This shaft takes 190 Nm from a car's clutch into its gearbox; 200,000 are needed a year. Positions run from the housing joint, positive toward the engine. Taper bearings of 25 mm bore sit at −234 to −219 and 4.5 to 20.75, a 24 mm seal at 36 to 43, the clutch hub (26 splines, module 0.8) at 105 to 135 and a 15 mm pilot at 135 to 142. The shaft drives wheels of 35 teeth at −90 to −77 and 43 teeth at −46.5 to −29, both module 2.5 at 75 mm centres, at 1.94:1 and 3.58:1, and, through 10 teeth at −17 to 4.5, a module 3 spur idler of 22 teeth at 49.56 mm centres. The idler's teeth are 72.6 mm across and stand at −28 to −12 in neutral and at −13 to 3 in reverse, which leaves the shaft under them a radius of 13.26 mm. From −216 to −92 it turns two hubs (33 splines, module 1) and carries four 35 mm needle races, centred at −202.75, −168.25, −139.75 and −105.25, which need oil. A hollow M16×1.5 bolt clamps this stack from the rear, through the bearing's cone and a 3 mm ring, against a 2 mm washer at −92 to −90.

The ratios call for pinions of 18 and 12 teeth. The smaller has a root diameter of only 28 mm, so all three pinions are cut on the shaft. It is forged in 16MnCr5, turned, drilled, cut, carburised and ground.

The 18.6 mm neck behind the clutch spline sees 16 × 190/(π × 0.0186³) = 150 MPa in torsion. The 25 mm neck beside the 12-tooth pinion works harder: 9.9 kN at the front bearing × 41.6 mm gives 410 Nm, or about 270 MPa in bending. Its shoulder has a 2 mm fillet. So has the shoulder of the 18.6 mm neck, at 94: a 0.2 mm tool corner there would raise the 150 MPa about 2.4 times, to 360 MPa, and the fillet holds the peak to about 210 MPa.

The splines stop at −215.5, 0.5 mm inside the stack, so the bolt clamps the parts and not the shaft. Necks 11 mm long let the cutters run out beside both splines. A 14.5 mm bore, 131 mm deep from the rear, feeds one 3 mm hole and a groove under each race.

The model, in FreeCAD:

```python
"""Input shaft."""

import math
import FreeCAD as App
import Part
from FreeCAD import Vector


def polar(r, angle):
    return Vector(r * math.cos(math.radians(angle)), r * math.sin(math.radians(angle)), 0)


class Gear:
    def __init__(self, module, teeth, helix=0, shift=0, backlash=0.12):
        self.module, self.teeth, self.helix, self.shift, self.backlash = module, teeth, helix, shift, backlash


def driving_gear(module, driving, driven, centres, shift=0):
    helix = math.degrees(math.acos(module * (driving + driven) / 2 / centres))
    return Gear(module, driving, helix, shift)


def pitch_r(g):
    return g.module * g.teeth / 2 / math.cos(math.radians(g.helix))


def tip_r(g):
    return pitch_r(g) + g.module * (1 + g.shift)


def root_r(g):
    return tip_r(g) - 2.25 * g.module


CENTRES = 75
SPEEDS = {1: driving_gear(2.5, 12, 43, CENTRES, 0.35), 2: driving_gear(2.5, 18, 35, CENTRES, 0.2)}  # the pinions cut on the shaft
REVERSE_PINION = Gear(3, 10, 0, 0.42, 0.04)
SHAFT_SPLINE = Gear(1, 33, backlash=0.05)
CLUTCH_SPLINE = Gear(0.8, 26, backlash=0.05)
TRAVEL = 8
HUB_WEB = 4
SLEEVE_HALF = 9.5
FACE = 13
FIRST_FACE = 17.5
GEAR_FACE = SLEEVE_HALF + TRAVEL
UNIT = GEAR_FACE + FACE
FINAL_X = 2
REVERSE_HUB = 31
WASHER = 2
END_RING = 3
SYNC_X = [FINAL_X - REVERSE_HUB - UNIT - k * (2 * UNIT + WASHER) for k in range(3)]
STATIONS = {n: (SYNC_X[(n - 1) // 2], 1 if n % 2 else -1) for n in range(1, 7)}  # hub and side of each free gear
STACK_END = SYNC_X[2] - UNIT
INPUT_X = 4.5
INPUT_FRONT = (25, 52, 16.25, 15)
REAR_BEARING = (25, 47, 15, 15)
NEEDLES = (35, 45, UNIT - HUB_WEB)
INPUT_SEAL = (24, 40, 7)
REAR_SEAT = STACK_END - END_RING - REAR_BEARING[2]
INPUT_SEAT = INPUT_X + INPUT_FRONT[2]
JOURNAL_R = 12.5
NECK_RS = (15.1, 18, 14, 12.5, 9.3)
NECK_FILLET = 2
LAND_R = NEEDLES[0] / 2
LAND = 3
RUN_OUT = 11
CLUTCH_SPLINE_X = (105, 135)
PILOT_R = 7.5
INPUT_END = 142
END_BOLT = (16, 16)
END_THREAD = 19
TAP_DRILL = {16: 14.5}
OIL_HOLE = 3
OIL_RING = (15.5, 3)
PINION_START = -17
BEARING_FIT = 0.007


def half_tooth(g, r):
    """Half the angle that an involute tooth fills at radius r."""
    pressure = math.atan(math.tan(math.radians(20)) / math.cos(math.radians(g.helix)))
    here = math.acos(min(1, pitch_r(g) * math.cos(pressure) / r))
    return math.degrees((math.pi / 2 + 2 * g.shift * math.tan(math.radians(20))) / g.teeth - g.backlash / 2 / pitch_r(g)
                        + math.tan(pressure) - pressure - math.tan(here) + here)


def twist(g, length):
    return math.degrees(length * math.tan(math.radians(g.helix)) / pitch_r(g))


def tooth_outline(g):
    low, top, pitch = root_r(g) + 0.25 * g.module, tip_r(g), 360 / g.teeth
    a = 180 + pitch / 2
    flank = [(r, half_tooth(g, r)) for r in (low, 0.55 * low + 0.45 * top, top)]
    rise = [polar(r, a - h) for r, h in flank]
    fall = [polar(r, a + h) for r, h in flank[::-1]]
    arcs = (rise,
            (rise[2], polar(top, a), fall[0]),
            fall,
            (fall[2], polar(root_r(g), a + pitch / 2), polar(low, a + pitch - flank[0][1])))
    return [Part.Arc(*points).toShape() for points in arcs]


def toothed(g, z0, z1):
    """Involute teeth from z0 to z1, with a gap at -X in the middle of the face."""
    tooth = tooth_outline(g)

    def all_round(shapes):
        return [shape.rotated(Vector(0, 0, 0), Vector(0, 0, 1), 360 * k / g.teeth) for k in range(g.teeth) for shape in shapes]

    if not g.helix:
        outline = Part.Wire(all_round(tooth)).translated(Vector(0, 0, z0))
        return Part.Face(outline).extrude(Vector(0, 0, z1 - z0))

    def placed(shape, k):
        turned = shape.rotated(Vector(0, 0, 0), Vector(0, 0, 1), twist(g, z1 - z0) * (k / 3 - 0.5))
        return turned.translated(Vector(0, 0, z0 + (z1 - z0) * k / 3))

    # one tooth is lofted as a closed wedge, of which only the outer faces are kept
    start, end = tooth[0].Vertexes[0].Point, tooth[-1].Vertexes[-1].Point
    inside = Part.makePolygon([end, end * 0.5, start * 0.5, start])
    wedge = Part.Wire(tooth + inside.Edges)
    lofted = Part.makeLoft([placed(wedge, k) for k in range(4)], True, False)
    outer = [f for f in lofted.Faces if min(math.hypot(v.X, v.Y) for v in f.Vertexes) > root_r(g)]
    ends = [Part.Face(Part.Wire(all_round([placed(edge, k) for edge in tooth]))) for k in (0, 3)]
    skin = Part.makeCompound(all_round(outer) + ends)
    skin.sewShape()
    return Part.Solid(skin.Shells[0])


TEETH_START = {n: UNIT - FIRST_FACE if n == 1 else GEAR_FACE for n in SPEEDS}
PINION_X = {n: sorted(STATIONS[n][0] + STATIONS[n][1] * s for s in (TEETH_START[n], UNIT)) for n in SPEEDS}
# the spline and the shaft end short, so that the end bolt clamps the stack
LAND_START, SPLINE_END, SHAFT_END = PINION_X[2][0] - WASHER - LAND, STACK_END + 0.5, REAR_SEAT + 0.5
WAIST_X = PINION_X[1][0] - 19  # the hob runs out here, behind first's pinion
INPUT_STEPS = [
    (JOURNAL_R + BEARING_FIT, SHAFT_END, SPLINE_END),
    (SHAFT_SPLINE, SPLINE_END, LAND_START - RUN_OUT),
    (NECK_RS[0], LAND_START - RUN_OUT, LAND_START),
    (LAND_R, LAND_START, PINION_X[2][0]),
    (SPEEDS[2], *PINION_X[2]),
    (NECK_RS[1], PINION_X[2][1], WAIST_X),
    (NECK_RS[2], WAIST_X, PINION_X[1][0]),
    (SPEEDS[1], *PINION_X[1]),
    (NECK_RS[3], PINION_X[1][1], PINION_START),
    (REVERSE_PINION, PINION_START, INPUT_X),
    (JOURNAL_R + BEARING_FIT, INPUT_X, INPUT_SEAT),
    (INPUT_SEAL[0] / 2, INPUT_SEAT, CLUTCH_SPLINE_X[0] - RUN_OUT),
    (NECK_RS[4], CLUTCH_SPLINE_X[0] - RUN_OUT, CLUTCH_SPLINE_X[0]),
    (CLUTCH_SPLINE, *CLUTCH_SPLINE_X),
    (PILOT_R, CLUTCH_SPLINE_X[1], INPUT_END),
]  # radius or teeth, from, to
FILLETS = [(NECK_RS[0], LAND_START, -1), (NECK_RS[1], PINION_X[2][1], 1), (NECK_RS[2], WAIST_X, 1), (NECK_RS[3], PINION_X[1][1], 1),
           (NECK_RS[4], CLUTCH_SPLINE_X[0] - RUN_OUT, 1)]  # the last neck carries the clutch's full torque
RACE_X = {n: STATIONS[n][0] + STATIONS[n][1] * (UNIT + HUB_WEB) / 2 for n in (3, 4, 5, 6)}


def polyline(corners):
    return Part.makePolygon([Vector(r, 0, z) for r, z in corners])


def revolved(section):
    """A closed section of (r, z), revolved about Z."""
    return Part.Face(section).revolve(Vector(0, 0, 0), Vector(0, 0, 1), 360)


def shaft_outline(steps):
    """The core's (r, z) corners, just under the roots of the teeth, with chamfered ends."""
    corners = []
    for r, *span in steps:
        r = root_r(r) - 0.1 if isinstance(r, Gear) else r
        for z in span:
            if not corners or math.dist(corners[-1], (r, z)) > 1e-6:
                corners.append((r, z))
    (r0, z0), *middle, (r1, z1) = corners
    return [(0, z0), (r0 - 1, z0), (r0, z0 + 1), *middle, (r1, z1 - 1), (r1 - 1, z1), (0, z1), (0, z0)]


def neck_fillet(r, z, way):
    a, b = (r, z + way * NECK_FILLET), (r + NECK_FILLET, z)
    inset = NECK_FILLET * (1 - math.sqrt(0.5))
    lines = polyline([b, (r - 1, z), (r - 1, a[1]), a])
    arc = Part.Arc(Vector(a[0], 0, a[1]), Vector(r + inset, 0, z + way * inset), Vector(b[0], 0, b[1]))
    return revolved(Part.Wire(lines.Edges + [arc.toShape()]))


piece = revolved(polyline(shaft_outline(INPUT_STEPS)))
for step in INPUT_STEPS:
    if isinstance(step[0], Gear):
        piece = piece.fuse(toothed(*step))
for corner in FILLETS:
    piece = piece.fuse(neck_fillet(*corner))
piece = piece.removeSplitter()

# the oil bore, which ends in a 140 degree point and is tapped for the end bolt
bore_r = TAP_DRILL[END_BOLT[0]] / 2
oil_bore_depth = round(RACE_X[3] + OIL_HOLE - SHAFT_END)
oil_bore = revolved(
    polyline([
        (0, -1),
        (END_BOLT[0] / 2, -1),
        (END_BOLT[0] / 2, END_THREAD),
        (bore_r, END_THREAD),
        (bore_r, oil_bore_depth),
        (0, oil_bore_depth + bore_r * math.tan(math.radians(20))),
        (0, -1),
    ])
).translated(Vector(0, 0, SHAFT_END))
piece = piece.cut(oil_bore)

for x in RACE_X.values():
    ring_start = Vector(0, 0, x - OIL_RING[1] / 2)
    ring = Part.makeCylinder(LAND_R + 1, OIL_RING[1], ring_start).cut(
        Part.makeCylinder(OIL_RING[0], OIL_RING[1], ring_start)
    )
    oil_hole = Part.makeCylinder(OIL_HOLE / 2, LAND_R + 1, Vector(0, 0, x), Vector(1, 0, 0))
    piece = piece.cut(ring).cut(oil_hole)

result = piece
Part.show(result)
```
